Design the upper shell of a toy chameleon's body. x runs back from the drive axle, y across from the middle, z up from the floor; mm.
- Belly: meets the shell at z = 38. 2 mm screws come up at (23, ±33.5) and (73, ±27), through sockets 4.35 wide and 1.2 deep.
- Head: two halves close round the neck behind x = -18.7, in an arched opening 57.6 wide. Each has a tab at x = -21.5 to -18.8, z = 48.5 to 56. Inside, a channel runs across both halves at x = -23.8 to -20.3, open below and roofed at z = 88.1, to close over a lug on the neck. The head must not nod.
- Translucent back cover: dropped in from above. Its two screw bosses, at (43.5, ±6), end at z = 86.5.
- Legs: seats at y = ±40; 3.6 pegs, 3.5 long, at (x, z) = (6, 42), (12.5, 42), (55, 45), (62, 45).
- Tail: upright 5 mm pin at x = 84, z = 66.6 to 71.1, swinging 16 degrees each way; up to 12 N sideways.
- Wheel gearbox: top at z = 55.5 near (14, ±25); must be held down.
- Children lean on it. 200,000 a year.

The shell joins almost everything, so one ABS moulding carries all these seats. It parts at z = 38. Two side slides form the leg flats, their peg holes and the windows for the head's tabs.

- The back is 2 mm thick because children lean on it; the neck collar is 1.5 mm.
- A lug on the collar's crown, high above the tabs, keeps the head from nodding.
- The cover lies on a ledge 2 mm wide all round. A strap about 5.7 mm wide across the opening takes its two screws from inside, so no screw head lies on the outside.
- The four screw bosses end in 1.2 mm spigots, which centre the shell in the belly's sockets.
- The tail's pin turns in a closed bore, 5.2 mm at its narrow end. At 12 N the pressure is only 12 / (5 x 4.5) = 0.5 MPa. The sides of the notch round the tail's root stop its swing.
- Two posts reach down to the gearbox and hold it in place.

The part in build123d (millimetres):

```python
"""Upper body."""

import math
from functools import cache
from itertools import accumulate, pairwise
from build123d import *

WALL = 1.5
BACK_WALL = 2
RIB = 1.2
DRAFT, SHUT_OFF = 0.7, 3  # the second, of openings where the mould's halves shut on each other
GAP = 0.15  # round a piece that sits in another
SEAM_Z = 38
BODY_PLAN = [(-31.5, 0), (-28.5, 15), (-14.5, 31), (5, 43), (33, 48), (60, 45.5), (82, 34), (95, 17), (98.5, 0)]
BACK_PEAK, BACK_H, BACK_FULL = (44, 0), 57, 2.18
LEG_Y = 40
DC_MOTOR_D = 20.1  # can diameter
PILOT = 1.6
SCREW_HOLE = 2.3
BOSS_D = 4.2
PILOT_DEPTH, SPIGOT = 6, 1.2  # a boss enters the other shell by the spigot's length
MODULE = 0.5
PINION_Z = 10
WHEEL_Z = 30
CENTRES = MODULE * (PINION_Z + WHEEL_Z) / 2
END_PLAY = 0.2
GLUE = 0.15
MOTOR_PLAY = 0.45
WHEEL_D = 31
TOWER_LEAN = 8
PROP_Y, PROP_D = 24.8, 3.6  # two posts in the back bear on the gearbox's lids
NECK_X, NECK_Y, NECK_Z, THROAT_Z = -24, 28.5, 54.5, 22
TAB_X, TAB_Z = (-21.5, -18.8), (48.5, 56)
CROWN_X, CROWN_Y, CROWN_Z = (-23.5, -20.3), 3.2, (82.7, 87.5)  # a lug on the collar's crown keeps the head from nodding
COVER_EDGE = [(-3.5, 0), (-4, 14), (-4.5, 25), (-2, 30), (3, 29.5), (7, 23.5), (10.5, 16), (15, 14), (20, 19), (25, 25.5), (31, 27), (36, 22), (39, 14), (44, 12),
              (49, 17.5), (55, 22), (61, 21), (65, 14.5), (70, 12.5), (77, 13), (82.5, 8), (84, 0)]
LOBE_TIP, LOBE_OUT = (-2, -29.7, 67), (-0.5, -0.7, 0.5)  # its first lobe ends on the steep flank, where the recess's feather edges are cut square
LEDGE_W, LEDGE_T = 2, 1.4  # it lies on a ledge all round
STRAP_X, STRAP_Y, STRAP_Z, COVER_SCREW_Y = (40.5, 46.5), 10.3, 85, 6  # and is screwed down to a strap across its waist
BODY_SCREWS = [(23, -33.5), (23, 33.5), (73, -27), (73, 27)]
LEG_RECESSES = [(5, 15.2, 15.5), (63, 16, 30)]  # middle, half length and height over the seam
LEG_PEGS, PEG_D, PEG_L = [[(6, 42), (12.5, 42)], [(55, 45), (62, 45)]], 3.6, 3.5
TAIL_X, TAIL_PIN_D, TAIL_PAD_Z, TAIL_PIN_L, TAIL_NOTCH = 84, 5, (45.7, 66.6), 4.5, (88.6, 14.2, 70.5)  # the notch's sides stop the tail before it strains its drive
NOTCH_SHOULDER, EAVE_Z, EAVE_R = 56.9, 67.8, 21  # where its arch begins; an arc blunts the wall that it cuts at a slant
TOWER = Pos(0, 0, WHEEL_D / 2) * Rot(90, 0, -TOWER_LEAN)
SUB, AND = Mode.SUBTRACT, Mode.INTERSECT
UP = (Align.CENTER, Align.CENTER, Align.MIN)
SLOPE = math.tan(math.radians(DRAFT))


def polar(r, angle, about=(0, 0)):
    return (about[0] + r * math.cos(math.radians(angle)), about[1] + r * math.sin(math.radians(angle)))


def rod(at, d, z0, z1):
    return Solid.make_cylinder(d / 2, abs(z1 - z0), Plane((*at, min(z0, z1))))


def dowel(d, length, lead=0.2):
    """A pin along z with a lead-in at each end."""
    with BuildPart() as pin:
        Cylinder(d / 2, length, align=UP)
        chamfer(pin.edges().filter_by(GeomType.CIRCLE), lead)
    return pin.part


def post(at, d, root, tip, draft=DRAFT):
    """A drafted boss or hole, d across at its tip."""
    return Solid.make_cone(d / 2 + math.tan(math.radians(draft)) * abs(tip - root), d / 2, abs(tip - root), Plane((*at, root), z_dir=(0, 0, tip - root)))


def pilot(at, mouth, way, d=PILOT, depth=PILOT_DEPTH):
    """The cored hole that a screw forms its thread in, d across at half its depth."""
    return post(at, d - SLOPE * depth, mouth - way * 0.5, mouth + way * depth)


def lead_in(at, d, mouth, way, deep=0.4):
    """The chamfer at the mouth of a hole d across."""
    return Solid.make_cone(d / 2 + deep + 0.1, d / 2 - 0.1, deep + 0.2, Plane((*at, mouth - way * 0.1), z_dir=(0, 0, way)))


def spigot(at, z, way):
    """The chamfered end of a boss, which stands out from the seam at z."""
    return Pos(*at, z + way * SPIGOT / 2 - way * 0.25 - (SPIGOT + 0.5) / 2) * dowel(BOSS_D - 0.05, SPIGOT + 0.5, 0.3)


def prism(outline, z0, z1, draft=DRAFT):
    """The outline at z0, narrowing toward z1."""
    face = outline if outline.normal_at().Z > 0 else Face(outline.outer_wire().mirror(Plane.XY))
    way = (0, 0, abs(z1 - z0))
    solid = Solid.extrude_taper(face, way, draft) if draft else Solid.extrude(face, way)
    return Pos(0, 0, z0) * (solid if z1 > z0 else solid.mirror(Plane.XY))


def outline(*points):
    area = sum(a[0] * b[1] - a[1] * b[0] for a, b in pairwise([*points, points[0]]))
    return Face(Wire.make_polygon(points if area > 0 else points[::-1]))


def oblong(x, y, r=0):
    if r:
        return hull(*((a, b, r) for a in (x[0] + r, x[1] - r) for b in (y[0] + r, y[1] - r)))
    return outline((x[0], y[0]), (x[1], y[0]), (x[1], y[1]), (x[0], y[1]))


def hull(*circles):
    """A band drawn tight round circles (x, y, r) that all touch it."""
    cx, cy = (sum(c[k] for c in circles) / len(circles) for k in (0, 1))
    ring = sorted(circles, key=lambda c: math.atan2(c[1] - cy, c[0] - cx))
    pairs = list(pairwise([*ring, ring[0]]))
    outs = [math.degrees(math.atan2(b[1] - a[1], b[0] - a[0]) - math.acos((a[2] - b[2]) / math.dist(a[:2], b[:2]))) for a, b in pairs]
    edges = []
    for (a, b), out, following in zip(pairs, outs, [*outs[1:], outs[0]]):
        edges.append(Edge.make_line(polar(a[2], out, a), polar(b[2], out, b)))
        edges.append(Edge.make_three_point_arc(*(polar(b[2], out + (following - out) % 360 * t, b) for t in (0, 0.5, 1))))
    return Face(Wire(edges))


def slab(x=(-400, 400), y=(-400, 400), z=(-400, 400)):
    (x0, x1), (y0, y1), (z0, z1) = sorted(x), sorted(y), sorted(z)
    return Solid.make_box(x1 - x0, y1 - y0, z1 - z0, Plane((x0, y0, z0)))


def grown(span, by):
    return (span[0] - by, span[1] + by)


def both(y):
    return (-y, y)


def opposite(shape):
    return shape.mirror(Plane.XZ)


OVER = 1.2  # a half body runs this far past its parting, and is trimmed there
LEFT_SIDE = Plane((0, 0, 0), x_dir=(1, 0, 0), z_dir=(0, -1, 0))  # sketches in (x, z) that rise to the left


def faired(points, count, closed=False):
    """count points on the smooth curve that a polygon of control points guides."""
    out = []
    ring = [*points, *points[:2]] if closed else [2 * points[0] - points[1], *points[1:-1], 2 * points[-1] - points[-2]]
    spans = len(ring) - 2
    for k in range(count):
        s = k * spans / (count if closed else count - 1)
        i = min(int(s), spans - 1)
        t = s - i
        out.append(ring[i] * ((1 - t) ** 2 / 2) + ring[i + 1] * (0.5 + t - t * t) + ring[i + 2] * (t * t / 2))
    return out


def lofted(grid, wall, closed=False):
    """The solid through rows of points, with its surface moved in by wall. Open rows are shut by a straight line."""
    rows, n = len(grid), len(grid[0])
    beside = (lambda j, d: (j + d) % n) if closed else (lambda j, d: min(max(j + d, 0), n - 1))
    normals = [[(grid[min(i + 1, rows - 1)][j] - grid[max(i - 1, 0)][j]).cross(row[beside(j, 1)] - row[beside(j, -1)]).normalized() for j in range(n)]
               for i, row in enumerate(grid)]
    middle = grid[rows // 2]
    centre = sum(middle, Vector()) / n
    inward = wall * math.copysign(1, sum(v.dot(centre - p) for v, p in zip(normals[rows // 2], middle)))
    moved = [[p + v * inward for p, v in zip(row, ways)] for row, ways in zip(grid, normals)]
    for i in (0, -1):  # the end rows stay flat
        a, b, c = grid[i][0], grid[i][n // 3], grid[i][2 * n // 3]
        square = (b - a).cross(c - a).normalized()
        level = sum(p.dot(square) for p in moved[i]) / n
        moved[i] = [p + square * (level - p.dot(square)) for p in moved[i]]
    curves = [Edge.make_spline(row, periodic=closed, parameters=list(range(n + closed))) for row in moved]
    return Solid.make_loft([Wire([c] if closed else [c, Edge.make_line(row[-1], row[0])]) for c, row in zip(curves, moved)])


def both_sides(half):
    return [*half, *((x, -y) for x, y in half[-2:0:-1])]


def dome(plan, peak, height, full, wall, at, rings=12):
    """A swelling over a closed outline on the plane at, highest over peak. full: 2 is an ellipse in section, more is squarer."""
    edge, top = faired([Vector(*p) for p in plan], 2 * len(plan) + 4, closed=True), Vector(*peak)
    reach = sum((p - top).length for p in edge) / len(edge)
    fine = [(math.cos(t) ** (2 / full), math.sin(t) ** (2 / full)) for t in (k * math.acos(0.07 ** (full / 2)) / 600 for k in range(601))]
    run = [0, *accumulate(math.hypot((b[0] - a[0]) * reach, (b[1] - a[1]) * height) for a, b in pairwise(fine))]
    steps = [next(p for p, s in zip(fine, run) if s >= run[-1] * k / (rings - 1) - 1e-9) for k in range(rings)]
    lean = math.tan(math.radians(2)) * height / reach
    return lofted([[at.from_local_coords(top + (p - top) * (f * (1 - lean * g)) + Vector(0, 0, (height + OVER) * g - OVER)) for p in edge] for f, g in steps], wall, True)


def level(z, up=1):
    return Plane((0, 0, z), x_dir=(1, 0, 0), z_dir=(0, 0, up))


def across(edges, y0=-80, y1=80):
    """An outline drawn in (x, z), run across the animal."""
    return Solid.extrude(LEFT_SIDE.offset(-y1) * Face(Wire(edges)), (0, y0 - y1, 0))


def lines(*points):
    return [Edge.make_line(a, b) for a, b in pairwise(points)]


@cache
def back_form(wall):
    return dome(both_sides(BODY_PLAN), BACK_PEAK, BACK_H, BACK_FULL, wall, level(SEAM_Z))


def neck_form(wall, top):
    """The collar that the head closes over: its upper half, or the throat below the seam."""
    y, lean = NECK_Y - wall, 0.4
    if top:
        rim = [(-y, SEAM_Z - OVER - wall), (lean - y, NECK_Z), (0, NECK_Z + y - 2 * lean), (y - lean, NECK_Z), (y, SEAM_Z - OVER - wall)]
    else:
        rim = [(-y, SEAM_Z + OVER + wall), (lean - y, SEAM_Z - 3), (0, THROAT_Z + wall), (y - lean, SEAM_Z - 3), (y, SEAM_Z + OVER + wall)]
    crown = Edge.make_spline(rim[1:4], [(0.03, 1 if top else -1), (0.03, -1 if top else 1)]) if not top else Edge.make_three_point_arc(*rim[1:4])
    section = Face(Wire([crown, *lines(rim[3], rim[4], rim[0], rim[1])]))
    return Solid.extrude(Plane.YZ.offset(NECK_X - 12) * section, (32, 0, 0))


def cover_edge(inset):
    """All that lies within the back cover's wavy edge."""
    points = [Vector(*p) for p in both_sides(COVER_EDGE)]
    ways = [(b - a).normalized().rotate(Axis.Z, -90) for a, b in zip([points[-1], *points[:-1]], [*points[1:], points[0]])]
    rims = []
    for z in (58, 108):
        moved = [(p + way * (inset + SLOPE * (STRAP_Z - z)) + Vector(0, 0, z), way.rotate(Axis.Z, 90)) for p, way in zip(points, ways)]
        rims.append(Wire([Edge.make_spline([a, b], [s, t]) for (a, s), (b, t) in pairwise([*moved, moved[0]])]))
    return Solid.make_loft(rims, ruled=True)


COVER_SCREWS = [(sum(STRAP_X) / 2, y) for y in both(COVER_SCREW_Y)]
LEDGE_TOP = BACK_WALL + 0.1  # under the skin
BEARING_D, BEARING_TOP = TAIL_PIN_D + 3.6, TAIL_PAD_Z[1] + TAIL_PIN_L + 0.5  # the boss for the tail's upper pin, and the top of its bore
BEARING_CAP = BEARING_TOP + 2 * WALL  # it runs into the ledge


def strap_room(wider=0):
    return prism(oblong(grown(STRAP_X, 0.85 + wider), both(STRAP_Y + 0.7 + wider)), 100, STRAP_Z + WALL - wider, SHUT_OFF)


def lobe_relief():
    skin = Plane(LOBE_TIP, x_dir=Vector(0, 0, 1).cross(Vector(LOBE_OUT)), z_dir=LOBE_OUT)
    return skin * prism(hull((-0.3, 0.7, 1.7), (-0.3, 4, 2)), 1, -4, 0)


def leg_recess(x, half, high):
    """The flat that a left leg lies on."""
    arch = Edge.make_ellipse(half, high, Plane((x, SEAM_Z, 0)), 0, 180) if half > high else Edge.make_ellipse(high, half, Plane((x, SEAM_Z, 0), x_dir=(0, 1, 0), z_dir=(0, 0, 1)), -90, 90)
    return across([arch, *lines((x - half, SEAM_Z), (x - half - 1, 0), (x + half + 1, 0), (x + half, SEAM_Z))], -60, -LEG_Y)


def leg_backing(x, half, wall):
    """The wall behind that flat."""
    return prism(oblong(grown((x, x), half + wall + 1.2), (-70, wall + 0.5 - LEG_Y)), 75, SEAM_Z - 3)


def side_cuts():
    """What the left slide forms in the upper body: the legs' flats, their peg holes and the window for the head's tab."""
    holes = [LEFT_SIDE * rod(at, PEG_D + GLUE, LEG_Y - PEG_L - 0.3, 60) for pegs in LEG_PEGS for at in pegs]
    window = slab((TAB_X[0] - 0.3, TAB_X[1] + 0.05), (-60, 3 - NECK_Y), (TAB_Z[0] - 0.05, TAB_Z[1] + 0.3))
    return [*(leg_recess(*r) for r in LEG_RECESSES), *holes, window]


def notch_half(z):
    """Half the width of the tail's notch at this height."""
    return TAIL_NOTCH[1] + math.tan(math.radians(SHUT_OFF)) * (NOTCH_SHOULDER - z)


def tail_notch(front=TAIL_NOTCH[0]):
    (_, y, top), low = TAIL_NOTCH, SEAM_Z - 2
    arch = Edge.make_three_point_arc((-y, NOTCH_SHOULDER), (0, top), (y, NOTCH_SHOULDER))
    sides = lines((y, NOTCH_SHOULDER), (notch_half(low), low), (-notch_half(low), low), (-y, NOTCH_SHOULDER))
    return Solid.extrude(Plane.YZ.offset(front) * Face(Wire([arch, *sides])), (30, 0, 0))


def notch_eave():
    return tail_notch(TAIL_X) & Solid.make_cylinder(EAVE_R, 10, Plane((TAIL_X - 1, 0, EAVE_Z - EAVE_R), x_dir=(0, 0, -1), z_dir=(1, 0, 0)))


def upper_room(share=1):
    """The room inside the upper body, with this share of each wall left round it."""
    with BuildPart() as room:
        add([back_form(share * BACK_WALL), neck_form(share * WALL, True)])
        backs = [leg_backing(x, half, share * WALL) for x, half, _ in LEG_RECESSES]
        add([*backs, *map(opposite, backs)], mode=SUB)
    return room.part


def peg_pads():
    pads = [prism(oblong(grown((pegs[0][0], pegs[1][0]), 3.2), (-45, PEG_L + 0.25 - LEG_Y), 1), 80, pegs[0][1] - 3) for pegs in LEG_PEGS]
    return [*pads, *map(opposite, pads)]


WHEEL_MOTORS = [(x, 3 * CENTRES) for x in both(CENTRES)]

motor = (TOWER * Pos(*WHEEL_MOTORS[1])).position
with BuildPart() as room:
    add(upper_room())
    add(cover_edge(-LEDGE_W) - back_form(LEDGE_TOP + LEDGE_T), mode=SUB)
    add([cover_edge(LEDGE_W), notch_eave()])
    add([post((motor.X, y), PROP_D, 100, motor.Z + DC_MOTOR_D / 2 + MOTOR_PLAY + RIB + GAP) for y in both(PROP_Y)], mode=SUB)
    add([post(at, BOSS_D, 100, SEAM_Z - 3) for at in BODY_SCREWS], mode=SUB)
    add([prism(oblong(STRAP_X, both(STRAP_Y + 2)), 100, STRAP_Z), post((TAIL_X, 0), BEARING_D, BEARING_CAP, TAIL_PAD_Z[1] + END_PLAY), *peg_pads()], mode=SUB)
with BuildPart() as shell:
    add([back_form(0), neck_form(0, True)])
    add(slab(x=(NECK_X, 200), z=(SEAM_Z, 200)), mode=AND)
    add(room.part, mode=SUB)
    add([cover_edge(0) - back_form(LEDGE_TOP), strap_room(), tail_notch(), lobe_relief(), opposite(lobe_relief())], mode=SUB)
    add([*side_cuts(), *map(opposite, side_cuts())], mode=SUB)
    add([*(spigot(at, SEAM_Z, -1) for at in BODY_SCREWS), prism(oblong(CROWN_X, both(CROWN_Y)), CROWN_Z[0] - 1.4, CROWN_Z[1])])
    add([pilot(at, SEAM_Z - SPIGOT, 1) for at in BODY_SCREWS], mode=SUB)
    add([rod(at, SCREW_HOLE, STRAP_Z, STRAP_Z + WALL) for at in COVER_SCREWS], mode=SUB)
    add([post((TAIL_X, 0), TAIL_PIN_D + 0.2, TAIL_PAD_Z[1], BEARING_TOP), lead_in((TAIL_X, 0), TAIL_PIN_D + 0.3, TAIL_PAD_Z[1] + END_PLAY, 1)], mode=SUB)

result = shell.part
```
